- Purpose: gives a profile guide rail a true, straight base on top of a welded beam.
- The rail is 28 wide and 3,200 long, with M8 screws every 80, the first 40 from its end. The screws reach 11 below the rail. A joint in the base at the rail's middle is fine.
- The rail's underside must lie 16 above the beam.
- The guide blocks hang down to 6 above the rail's underside, on both sides.
- The beam's top is flat from 30 on one side of the rail's centreline to 90 on the other.
- Each block presses with 3 kN and pushes sideways with up to 2.2 kN.
- Our milling router takes 1.7 m. The welded bed is machined once more as a whole.
- Number: 180 a year.

I start from 50 x 20 mm flat bar in S235, which welds to the beam without trouble, and saw it to 1,600 mm: half the rail, and short enough for the router.

The router takes 2 mm off most of the width. That leaves the rail's bed at 18 mm and, along one edge, a shoulder 12 mm wide. The last machining of the welded bed brings them to 16 and 11 mm. The rail is pushed against the shoulder, which so sets the line and takes side load in that direction; the screws only clamp. At its finished height of 4 mm it stays 2 mm below the passing guide blocks.

Routed to its finished sizes, the seat would have nothing left for that last machining, and any cut there would put the rail below 16 mm. So the router leaves 2 mm on the rail's bed and 1 mm on the shoulder's face. Both are then milled in one line across the joint, so the piece beyond it needs the same stock. The model below shows the seat as it leaves the router.

Twenty M8 holes at 80 mm pitch start 40 mm from each end, so the pitch carries on across the joint. They are threaded right through; the 16 mm that stay after the last machining are more than the 11 mm the screws use. The 50 mm width lies wholly on the beam's flat, with room for a weld on each side.

The model, in CadQuery:

```python
"""Rail seat."""

import cadquery as cq

BED_L = 3200
X_GUIDE = dict(w=28, pitch=80, screw=8)
SEAT_W = 50
SEAT_T = 16
SEAT_BAR = 20
SEAT_STOCK = 2  # on the rail's bed, milled off once the whole bed is welded
SHOULDER_STOCK = 1  # on the shoulder's face, likewise

span = BED_L / 2
bed = SEAT_T + SEAT_STOCK
shoulder = X_GUIDE["w"] / 2 - SHOULDER_STOCK

holes = (
    cq.Workplane("XY", origin=(span / 2, 0, 0))
    .rarray(X_GUIDE["pitch"], 1, round(span / X_GUIDE["pitch"]), 1)
    .circle(X_GUIDE["screw"] / 2)
    .extrude(bed)
)

seat = (
    cq.Workplane("YZ")
    .polyline([
        (-SEAT_W / 2, 0),
        (SEAT_W / 2, 0),
        (SEAT_W / 2, SEAT_BAR),
        (shoulder, SEAT_BAR),
        (shoulder, bed),
        (-SEAT_W / 2, bed),
    ])
    .close()
    .extrude(span)
    .cut(holes)
)

result = seat
```
